- Holds the roller that carries the upper run of a rubber track. Datum: the roller's axis, x to the rear, y up, in the track's middle plane.
- Bearing hub: pressed in at the datum, 42.05 mm outside, with a 46 mm collar that rests 10 mm outward of the middle plane.
- Two 28 mm posts with M10 threads, at (51, −98) and (70, −38). They end 10 mm inward of the middle plane.
- Guide horns pass in two rows, 12.5 to 22.5 mm each side of the middle plane, and come within 34 mm of the axis.
- Load: about 120 N down, with shocks.
- Mud. 40 a year.

Posts and collar lie 10 mm either side of the middle plane, so a flat 20 mm plate joins them with no spacer. It passes between the rows of horns with 2.5 mm to spare on each side, and it gives the pressed hub a long seat.

S235 is enough for 120 N. The laser cuts the outline and the two 11 mm screw holes. The 42 mm hub seat is then bored, because a press fit needs a truer hole than the laser leaves.

The eye has a radius of 31 mm: 10 mm of steel round the hub, and 3 mm short of the horns. From it the outline runs to the upper post and on to the lower one, with 16.5 mm radii that leave 11 mm beside the holes. Two screws, 63 mm apart, stop the bracket from turning.

The model, in build123d:

```python
"""Carrier bracket. Carries a carrier roller on two posts, the stubs below; it sits on no block, so seat is None."""

import math
from build123d import *

CLEAR = {3: 3.4, 4: 4.5, 5: 5.5, 6: 6.6, 8: 9, 10: 11}
CARRIER_AT = (-60, 238)
PLATE_T = 20
WHEEL_BOSS = 31
HUB_D = 42
CARRIER_STUBS = ((-9, 140), (10, 200))


def polar(r, angle):
    return r * math.cos(math.radians(angle)), r * math.sin(math.radians(angle))


def normals(discs):
    """For discs (x, y, r) in anticlockwise order: the outward direction of the tangent from each to the next."""
    pairs = zip(discs, [*discs[1:], discs[0]])
    return [math.degrees(math.atan2(b[1] - a[1], b[0] - a[0]) - math.acos((a[2] - b[2]) / math.dist(a[:2], b[:2]))) for a, b in pairs]


def web(*discs):
    """The face that a band round the discs encloses."""
    ways, edges = normals(discs), []
    on = lambda disc, angle: Vector(disc[:2]) + Vector(polar(disc[2], angle))
    for k, disc in enumerate(discs):
        start, sweep = ways[k - 1], (ways[k] - ways[k - 1]) % 360
        edges.append(Edge.make_three_point_arc(*(on(disc, start + f * sweep) for f in (0, 0.5, 1))))
        edges.append(Edge.make_line(on(disc, ways[k]), on(discs[(k + 1) % len(discs)], ways[k])))
    return Face(Wire(edges))


def stubs_from(at, stubs):
    return [(y - at[0], z - at[1]) for y, z in stubs]


at = CARRIER_AT
stubs = CARRIER_STUBS
seat = None

a, b = stubs_from(at, stubs)
with BuildPart() as bracket:
    with BuildSketch():
        add(web((0, 0, WHEEL_BOSS), (*b, 16)))
        if seat:
            with Locations(((a[0] + b[0]) / 2, a[1])):
                RectangleRounded(seat[0] + 5, seat[1] + 5, 5)
        else:
            add(web((*a, 16.5), (*b, 16.5)))
        with Locations(a, b):
            Circle(CLEAR[10] / 2, mode=Mode.SUBTRACT)
        Circle(HUB_D / 2, mode=Mode.SUBTRACT)
    extrude(amount=PLATE_T / 2, both=True)

result = bracket.part
```
